- Intermediate gear between a small motor and a sweeping brush, with 6.4:1 before it and 6.4:1 after it.
- Datum: foot of the gear room, where a fixed 2 mm steel pin stands in a small boss 0.5 mm high; heights are from the boss's top.
- Motor pinion: brass, 10 teeth, module 0.5, profile shift +0.35, 18.5 mm from the pin, from 3.7 to 8.5 mm up.
- Output wheel: acetal, 64 teeth, module 0.5, shift −0.35, on the motor's axis, from 0.1 to 3.0 mm up.
- The roof is 7.8 mm up. The room's radius about the pin is 16.9 mm or more.
- The jammed brush puts 0.2 N m on the output wheel, or 12.5 N on the teeth. The intermediate gear normally runs at 875 rpm.
- Closed gearbox, fine dust. 200,000 a year.

Two sets of teeth in one moulding: 64 teeth for the motor's pinion, and 10 teeth below them for the output wheel. Both pairs then have the same centre distance, 0.5 × 74 / 2 = 18.5 mm, so motor and output share an axis.

PA6 runs against acetal with less wear than acetal on itself. The small pinion has a profile shift of +0.35, which thickens the roots of its ten teeth; the large wheel has −0.35 to keep the centres.

The wheel is 3 mm wide and begins 4 mm up, clear of the output wheel. It is cored from above to a 1.7 mm web, and the rim under the teeth is also 1.7 mm, so it cools evenly and stays round.

The bore is 2.15 mm and runs the full 7.1 mm of the piece, which keeps the wheel from tilting. The hub stands only 0.2 mm above the wheel: that leaves 0.6 mm under the roof for the stub of the gate.

The model, in build123d:

```python
"""Brush middle gear, about its pin. The top of the pin's boss, from which the brief counts heights, is at z = 22.2."""

import math
from functools import cache
from build123d import *

def polar(r, angle, at=(0, 0)):
    return at[0] + r * math.cos(math.radians(angle)), at[1] + r * math.sin(math.radians(angle))


def lean(height, angle=None):
    """How far a drafted wall moves over its height."""
    return height * math.tan(math.radians(angle or DEEP))


SIDES = (1, -1)  # right, left
DRAFT, DEEP = 1, 0.6  # draft of short and of deep walls
PILOT = 2.3
SMALL_PILOT = 1.7
PIN_FREE = 2.15
SHIFT, BACKLASH = 0.35, 0.1  # profile shift of the pinions; backlash of each gear in modules
BRUSH_STAGE = (0.5, 10, 64)
BRUSH_SEAT_Z = 22.2
MIDDLE_HUB_H = 0.2  # leaves room for the middle gear's gate under the case's roof


def discs(d, *spots):
    with BuildSketch() as s:
        with Locations(*(spots or [(0, 0)])):
            Circle(d / 2)
    return s.sketch


def ring(outer, inner, at=(0, 0)):
    return discs(outer, at) - discs(inner, at)


def gear_outline(module, teeth, shift, turn=0):
    """Involute teeth, 20 degrees; one tooth points along turn."""
    pressure = math.radians(20)
    pitch = module * teeth / 2
    base, root, tip = pitch * math.cos(pressure), pitch + module * (shift - 1.25), pitch + module * (shift + 1)
    involute = lambda a: math.tan(a) - a
    half = lambda r: math.degrees((math.pi / 2 + 2 * shift * math.tan(pressure) - BACKLASH) / teeth + involute(pressure) - involute(math.acos(min(base / r, 1))))
    start = max(base, root)
    with BuildSketch() as tooth:
        with BuildLine():
            for side in SIDES:
                ThreePointArc(*(polar(r, side * half(r)) for r in (start, start + 0.45 * (tip - start), tip)))
            Line(polar(tip, -half(tip)), polar(tip, half(tip)))
            Polyline(polar(start, -half(start)), polar(root - 0.3, -half(start)), polar(root - 0.3, half(start)), polar(start, half(start)))
        make_face()
    with BuildSketch() as s:
        Circle(root)
        with PolarLocations(0, teeth, start_angle=turn):
            add(tooth.sketch)
    return s.sketch


def prism(sketches, z0, z1, taper=DRAFT, on=Plane.XY):
    """The sketches extruded from z0 to z1, narrowing by the draft on the way."""
    solids = []
    for face in (f for s in (sketches if isinstance(sketches, list) else [sketches]) for f in s.faces()):
        with BuildPart() as tool:
            extrude(Pos(0, 0, z0) * face, amount=abs(z1 - z0), dir=(0, 0, z1 - z0))
            if taper:
                draft([f for f in tool.faces() if abs(f.normal_at().Z) < 1e-6], Plane((0, 0, z0), z_dir=(0, 0, z1 - z0)), taper)
        solids.append(on.location * tool.part.solid())
    return solids


def pad(sketches, z0, z1, taper=DRAFT, on=Plane.XY):
    add(prism(sketches, z0, z1, taper, on))


def pocket(sketches, z0, z1, taper=DRAFT, on=Plane.XY):
    add(prism(sketches, z0, z1, taper, on), mode=Mode.SUBTRACT)


def bore(d, spots, z0, z1, lead=0, on=Plane.XY):
    """Holes from their mouth at z0 to z1, with a lead-in chamfer. The pilots for ST2.2 and ST2.9 have draft."""
    way, draft_r = math.copysign(1, z1 - z0), lean(abs(z1 - z0) / 2) if d in (PILOT, SMALL_PILOT) else 0
    r = d / 2 + draft_r
    mouth = [(r + lead, z0), (r, z0 + way * lead)] if lead else [(r, z0)]
    tool = turned([(0, z0), *mouth, (d / 2 - draft_r, z1), (0, z1)])
    add([on.location * Pos(*spot) * tool for spot in spots], mode=Mode.SUBTRACT)


def turned(points, a0=0, a1=360):
    """The profile (r, z, and a corner radius if it has one) revolved about z."""
    with BuildPart() as tool:
        with BuildSketch(Plane.XZ.rotated((0, 0, a0))) as s:
            Polygon(*(p[:2] for p in points), align=None)
            for r, z, *corner in points:
                if corner:
                    fillet(s.vertices().sort_by_distance((r, z, 0))[0], corner[0])
        revolve(axis=Axis.Z, revolution_arc=a1 - a0)
    return tool.part.solid()


ORIGIN = [(0, 0)]


def gear_wheel(stage, z0, z1, hub, cored, web=1.7):
    """The large wheel of a stage, a gap toward -x, cored out to a web from one face."""
    module, _, teeth = stage
    pad(gear_outline(module, teeth, -SHIFT, 180 + 180 / teeth), z0, z1, 0)
    pocket(ring(module * (teeth - 3.2) - 3.4, hub), *((z0, z1 - web) if cored < 0 else (z1, z0 + web)), 2)


@cache
def make_brush_middle_gear():
    low, top = BRUSH_SEAT_Z + 4, BRUSH_SEAT_Z + 7
    with BuildPart() as p:
        gear_wheel(BRUSH_STAGE, low, top, 6, 1)
        pad(discs(5), top, top + MIDDLE_HUB_H, 0)
        pad(gear_outline(*BRUSH_STAGE[:2], SHIFT, 180), low, BRUSH_SEAT_Z + 0.1, 0)
        bore(PIN_FREE, ORIGIN, top + MIDDLE_HUB_H, BRUSH_SEAT_Z + 0.1)
    return p.part


result = make_brush_middle_gear()
```
